The fixed core of a tiny outer-rotor motor holds the bearings and stator and bolts to a drone's arm. Heights are from the mounting face, on the motor's axis.

- Arm: 1.5 mm thick, three M1.4 x 3 screws from below, evenly spaced on a 6.6 mm circle.
- Two ball bearings, 4 mm outside and 2 mm wide, at heights 0 to 2 and 3.3 to 5.3. Each goes in from its own end.
- Stator: bore 4.75 mm, height 2.8 to 4.9, bonded on.
- Windings hang down to height 2.05 outside a radius of 3.2 mm. Three 0.8 mm wires leave below them.
- The rotor's 2.3 mm flange turns on the upper bearing's inner ring at 5.3.
- Peak torque 2.7 mN m; crashes load the screws.
- Dust and grass; 12,000 a year.

Concentric bearing seats matter most, so I turn tube and seats from 7075-T6 bar and mill the legs afterwards. Both seats are 3.99 mm for a light press. Between them a 3.4 mm bore leaves a shoulder that sets the bearings' spacing.

The tube is 4.7 mm outside, which leaves 0.025 mm all round for adhesive in the stator. A 5.1 mm collar stops the stack at 2.8 mm. Peak torque puts only 2.7 / 2.35 = 1.15 N on about 31 mm² of bond, so glue is enough.

Three legs, 2.5 mm wide and 1.5 mm high, reach the screws. They stay 0.55 mm under the windings, and the gaps between them let the wires out, which a full disc would block. The M1.4 threads run right through, so the 3 mm screws use the legs' whole height. Fillets of 1.2 mm blend the legs into the collar.

CAD program (FreeCAD, mm):

```python
"""Motor base."""

import math
import FreeCAD as App
import Part
from FreeCAD import Vector


def polar(radius, degrees):
    return radius * math.cos(math.radians(degrees)), radius * math.sin(math.radians(degrees))


BOLT_CIRCLE = 6.6
M14 = 1.4
LEG_ANGLES = (0, 120, 240)
MOTOR_BOLTS = [polar(BOLT_CIRCLE / 2, a) for a in LEG_ANGLES]
LEG_H, LEG_D, LEG_BLEND, COLLAR_D = 1.5, 2.5, 1.2, 5.1
TUBE_D, TUBE_H, TUBE_BORE, LEAD_IN = 4.7, 5.3, 3.4, 0.1
BEARING_D = 4
BEARING_W = 2
BEARING_ZS = (0, TUBE_H - BEARING_W)
STATOR_Z = 2.8
BEARING_PRESS = 0.01  # the bearing seats are N7


def turned(profile):
    """A section (radius, height) in the XZ plane, revolved about Z."""
    points = [Vector(r, 0, z) for r, z in profile]
    face = Part.Face(Part.makePolygon(points + points[:1]))
    return face.revolve(Vector(0, 0, 0), Vector(0, 0, 1), 360)


def base_plan():
    collar, half, reach = COLLAR_D / 2, LEG_D / 2, BOLT_CIRCLE / 2
    # centre of the blend between a leg's side and the collar
    cy = half + LEG_BLEND
    cx = math.sqrt((collar + LEG_BLEND) ** 2 - cy ** 2)
    angle = math.degrees(math.atan2(cy, cx))
    dx, dy = polar(LEG_BLEND, 135 - angle / 2)

    low, high = Vector(*polar(collar, -angle)), Vector(*polar(collar, angle))
    leg = [
        Part.Arc(low, Vector(cx + dx, -cy + dy), Vector(cx, -half)),
        Part.LineSegment(Vector(cx, -half), Vector(reach, -half)),
        Part.Arc(Vector(reach, -half), Vector(reach + half, 0), Vector(reach, half)),
        Part.LineSegment(Vector(reach, half), Vector(cx, half)),
        Part.Arc(Vector(cx, half), Vector(cx + dx, cy - dy), high),
        Part.Arc(high, Vector(*polar(collar, 60)), Vector(*polar(collar, 120 - angle))),
    ]
    edges = [curve.toShape().rotated(Vector(0, 0, 0), Vector(0, 0, 1), a) for a in LEG_ANGLES for curve in leg]
    return Part.Face(Part.Wire(edges))


seat, tube, bore = (BEARING_D - BEARING_PRESS) / 2, TUBE_D / 2, TUBE_BORE / 2

base = base_plan().extrude(Vector(0, 0, LEG_H))
base = base.fuse(turned([(0, 0), (COLLAR_D / 2, 0), (COLLAR_D / 2, STATOR_Z), (tube, STATOR_Z), (tube, TUBE_H - LEAD_IN),
                         (tube - LEAD_IN, TUBE_H), (0, TUBE_H)])).removeSplitter()
base = base.cut(turned([(0, 0), (seat + LEAD_IN, 0), (seat, LEAD_IN), (seat, BEARING_W), (bore, BEARING_W), (bore, BEARING_ZS[1]),
                        (seat, BEARING_ZS[1]), (seat, TUBE_H - LEAD_IN), (seat + LEAD_IN, TUBE_H), (0, TUBE_H)]))
for x, y in MOTOR_BOLTS:
    base = base.cut(Part.makeCylinder(M14 / 2, LEG_H + 2, Vector(x, y, -1)))

result = base
Part.show(result)
```
